A short vertical tube joins a vacuum hood to the pipe cross above it and carries the whole cross. Measure from the axis of the cross's horizontal tube, which is 48.3 mm outside.

The hood's lid has its top 31 mm below that axis. In it is a socket 34.4 mm wide with its floor at 34 mm; the floor is bored out to 33 mm, and the joint is welded from below through that bore. The upper joint can be welded only from outside, yet must be sound right to the inside. The opening in the horizontal tube will be cut to suit your bore.

Users look down through the piece and need 25 mm clear. The worst load is 400 N sideways, 88 mm above the axis. Vacuum inside, bake at 150 °C, 30 a year.

At the socket's floor the knock has a lever of 88 + 34 = 122 mm, so the tube must take 49 Nm. I use 304L tube, 34 × 3 mm: 48,800 / 2,084 mm³ = 23 MPa in the plain section. The notch at the upper joint will raise that, and needs a test.

The 28 mm bore clears the view. The 3 mm wall also leaves 2.5 mm of the end bare inside the lid's 33 mm bore, enough for a fillet from below.

The tube is sawn and faced square at 34 mm from the axis. Its upper end is milled to a saddle that fits the 48.3 mm tube. All round, a 45° bevel leaves a 0.5 mm land at the bore. The first pass melts through this land from outside, and filler closes the bevel.

CAD program (CadQuery, mm):

```python
"""Neck."""

import cadquery as cq
from math import cos, radians, sin, sqrt

ROOT = 0.5  # the land that a 45 degree weld bevel leaves, which the first pass melts through
PLATE_SOCKET = 3
CROSS_D = 48.3
NECK_D, NECK_REACH = 34, 31
NECK_WALL = 3
NECK_BORE = NECK_D - 2 * NECK_WALL
NECK_END = NECK_REACH + PLATE_SOCKET


def saddle_root(bore, out=0):
    """Points round the root of a saddle under the cross tube's axis; out carries them down the bevel."""
    r = bore / 2 + ROOT
    return [cq.Vector((r + out) * cos(a), (r + out) * sin(a), -sqrt((CROSS_D / 2) ** 2 - (r * sin(a)) ** 2) - out)
            for a in map(radians, range(0, 360, 5))]


d = NECK_D
bore = NECK_BORE
end = NECK_END

wall = (d - bore) / 2
bevel = cq.Face.makeRuledSurface(
    *[cq.Edge.makeSpline(saddle_root(bore, out), periodic=True) for out in (-wall, wall)]
)
cross = cq.Workplane("YZ").circle(CROSS_D / 2).extrude(d, both=True)
tube = (
    cq.Workplane("XY")
    .circle(d / 2)
    .circle(bore / 2)
    .extrude(-end)
    .split(bevel)
    .solids("<Z")
    .cut(cross)
)

result = tube
```
